A hollow reducer sits on the end of a welding robot's wrist and turns the torch. This part clamps the reducer's flange to the wrist housing and shields the joint.

- Datum: front face of the housing, z = 0, on the torch's axis. The housing is 116 mm across.
- Reducer flange: 110 mm across, 7 mm thick, with eight 4.5 mm holes on a 102 mm circle over M4 threads 11 mm deep.
- Reducer body: 88 mm across, up to z 14 mm.
- The turning tool flange, 92 mm across, starts at z 17 mm.
- For zeroing, a 4 mm key stands in a groove on the tool flange's rim and has to drop into this part, midway between two screws.
- 50 N m peak; spatter falls on it.
- 1,000 a year.

I turn this from aluminium tube, drill it on the mill and paint it. The outside is 124 mm, so it overhangs the housing and hides the flange's edge. A 110.2 mm recess, 6.5 mm deep, fits over the reducer flange. That is less than the flange's 7 mm, so the ring always presses on the flange and stays 0.5 mm off the housing.

The ring is 14.5 mm high and ends 2 mm below the turning tool flange. Its 89 mm bore clears the reducer's body. The eight M4 heads sink 4 mm into 8 mm seats and finish flush, so nothing can catch on the parts that turn above. Under each head 4 mm of metal remains.

A 4 mm groove, 2 mm deep, runs outward from the bore between two screws. The zeroing key drops into it. It stops 4 mm short of the outside.

CAD program (CadQuery, mm):

```python
"""Wrist ring. Here z = 0 is the ring's rear face, which lies 0.5 mm in front of the housing's front face."""

import cadquery as cq

ZERO_KEY = 4  # at its zero, each axis takes a key across two keyways, or a pin through two reamed holes
WRIST_RING = [(110.2, 0), (124, 0), (124, 14.5), (89, 14.5), (89, 6.5), (110.2, 6.5)]  # diameter, height
RING_ZERO_KEYWAY = [42, 56]  # the centres of its two ends, along x

inner, outer = cq.selectors.RadiusNthSelector(0), cq.selectors.RadiusNthSelector(-1)

part = (
    cq.Workplane("XZ")
    .polyline([(d / 2, z) for d, z in WRIST_RING])
    .close()
    .revolve(360, (0, 0, 0), (0, 1, 0))
)
part = part.faces("<Z").edges(inner).chamfer(0.5)
part = part.faces("<Z").edges(outer).chamfer(1)
part = part.faces(">Z").edges(outer).chamfer(1.5)
part = part.faces(">Z").edges(inner).chamfer(0.5)

# screw holes and their seats
part = (
    part.faces(">Z")
    .workplane(origin=(0, 0, 14.5))
    .polarArray(102 / 2, 22.5, 360, 8)
    .cboreHole(4.5, 8, 4)
)

# zeroing keyway
start, end = RING_ZERO_KEYWAY
keyway = (
    cq.Workplane("XY", origin=((start + end) / 2, 0, 14.5 - 2))
    .slot2D(end - start + ZERO_KEY, ZERO_KEY)
    .extrude(2 + 0.5)
)

result = part.cut(keyway)
```
